Inner end of a drone's removable left arm. It pushes into a socket on the fuselage and is held by a hand-tightened collar. Distances run outward from the arms' root; angles run from straight down toward the tail.

- Socket: 22 mm bore from 36.5 mm. Keyways 2.1 mm wide at 90° and 255°, to radius 12.2. Its shoulder is at 56 mm. Two prongs at top and bottom run on to 59 mm: 8 mm wide at the shoulder, 15° flanks, radius 11 to 13.4.
- Collar: M29 × 1.5 inside; its lip, 25.4 mm bore, pulls inward at 62.5 mm.
- Carbon tube: 25/23 mm, from 62.5 mm outward. Its 2 mm cross hole is at 73.5 mm, turned to 5°, because the fuselage stands nose up.
- Connector insert: 16 × 21 mm, from 37 mm.

Load: 11.9 N m bending where the tube starts, 8.3 N m torsion, no play. 400 a year, outdoors.

The arm must seat without play, so the flange and not the guide pins takes the torsion. Its two notches have the prongs' 15° flanks. The flange stops 0.3 mm short of the socket's shoulder, so the collar always wedges the flanks tight. The notch floors are flat at 10.1 mm from the axis, just clear of the prongs' inner corners.

I turn it from 7075 and mill the notches. Left bare, it would corrode outdoors where it meets the carbon tube. So I have it anodised, about 10 µm with the pin holes plugged, before the pins and the tube go on. The layer adds about 0.01 mm to an outside diameter; the sizes here hold after it. The flange is 27.2 mm: small enough to pass the collar's thread, large enough to catch its lip.

The spigot is 21.95 mm, 0.05 mm under the bore. Holes at 43 mm take pressed 2 mm pins that find the keyways.

The stub is 22.8 mm, for a 0.1 mm glue gap, and 25.5 mm long. Torsion loads the glue at 0.4 MPa. With its 20 mm bore the stub has 475 mm³ of section, so bending gives 25 MPa. A dowel hole at 5° sets the arm's angle. The steel dowel touches both the carbon and the hole's bare wall, so it is pressed in wet with glue, which keeps water out.

The part in build123d (millimetres):

```python
"""Antenna arm plug. z runs outward from the arms' root, x down and y toward the tail. The sizes hold after anodising."""

import math
from build123d import *

PITCH = 5  # the fuselage stands this far nose up when the arms are level
BOND = 0.2  # on the diameter of a bonded seat
PIN_SEAT = 1.98  # plugged during anodising
BEAM_WAY = 14
CROSS_D = 25
CROSS_BORE = 23
THREAD_TO = 56
SPIGOT_D = 22
SPIGOT_FROM = 37
FLANGE_D = 27.2
FLANGE_TO = 62.5
STUB_TO = 88
STUB_BORE = 20
FLANGE_BORE = 17
PRONG_W = 8
PRONG_TAPER = 15
WEDGE_GAP = 0.3
FLANGE_FROM = THREAD_TO + WEDGE_GAP
NOTCH_FROM, NOTCH_TO, NOTCH_FLOOR, NOTCH_R = 54.5, 60.4, 10.1, 1.3
INSERT_D = 16
CONNECTOR_L = 21
KEY_Z, KEY_AT, CODE_AT = 43, 90, {1: 255, -1: 225}  # two pins find their keyways 14 mm before home, the shroud is entered at 10.5, the contacts meet at 6.5; the second pin tells left from right
DOWEL_L = 4
KEY_TIP = (INSERT_D + 0.1) / 2 + DOWEL_L
TUBE_DOWEL = 11
DOWEL_SUNK = 0.1
SIDES = (1, -1)


def tan(angle):
    return math.tan(math.radians(angle))


def radial(angle, z, radius):
    """A place on a round piece, whose z points in toward the axis."""
    return Rot(0, 0, angle) * Pos(radius, 0, z) * Rot(0, -90, 0)


def outline(*corners):
    """A polygon; a third number rounds that corner."""
    with BuildSketch() as sketch:
        Polygon(*[corner[:2] for corner in corners], align=None)
        for x, y, *radius in corners:
            if radius:
                fillet(sketch.vertices().sort_by_distance((x, y, 0))[0], radius[0])
    return sketch.sketch


def both_sides(*corners):
    """An outline that is symmetric about the y axis, from its +x half."""
    return outline(*corners, *[(-corner[0], *corner[1:]) for corner in reversed(corners)])


def turned(*profile):
    """A solid of revolution about z, from (diameter, z) points."""
    with BuildPart() as piece:
        revolve(Plane.XZ * outline(*[(d / 2, *rest) for d, *rest in profile]), Axis.Z)
    return piece.part


def pin_seat(length=DOWEL_L):
    """The reamed hole for a pin that stands on z = 0."""
    return turned((0, -1), (PIN_SEAT, -1), (PIN_SEAT, length + 0.5), (0, length + 0.5))


def wedge(low, high, *radius):
    """A prong seen along x; the plug's notches have the same flanks."""
    return both_sides(*[(PRONG_W / 2 - (z - THREAD_TO) * tan(PRONG_TAPER), z, *radius) for z in (low, high)])


def plug_profile():
    spigot, stub, seat = SPIGOT_D - 0.05, CROSS_BORE - BOND, SPIGOT_FROM + CONNECTOR_L
    return [(spigot - 1.6, SPIGOT_FROM), (spigot, SPIGOT_FROM + 0.8), (spigot, FLANGE_FROM), (FLANGE_D, FLANGE_FROM), (FLANGE_D, FLANGE_TO), (stub, FLANGE_TO), (stub, STUB_TO - 0.5), (stub - 1, STUB_TO),
            (STUB_BORE, STUB_TO), (STUB_BORE, FLANGE_TO), (FLANGE_BORE, FLANGE_TO - 1.5), (FLANGE_BORE, seat + 2), (BEAM_WAY, seat + 2), (BEAM_WAY, seat), (INSERT_D + 0.1, seat), (INSERT_D + 0.1, SPIGOT_FROM)]


def plug_pins(side):
    """The key pin, the coding pin, and the dowel, which sets the arm level on the pitched fuselage."""
    return radial(KEY_AT, KEY_Z, KEY_TIP), radial(CODE_AT[side], KEY_Z, KEY_TIP), radial(side * PITCH, FLANGE_TO + TUBE_DOWEL, CROSS_D / 2 - DOWEL_SUNK)


def plug_notch():
    return wedge(NOTCH_FROM, NOTCH_TO, NOTCH_R)


side = 1

with BuildPart() as plug:
    add(turned(*plug_profile()))
    for end in SIDES:
        extrude(Plane.YZ.offset(end * NOTCH_FLOOR) * plug_notch(), end * FLANGE_D / 2, mode=Mode.SUBTRACT)
    with Locations(*plug_pins(side)):
        add(pin_seat(), mode=Mode.SUBTRACT)

result = plug.part
```
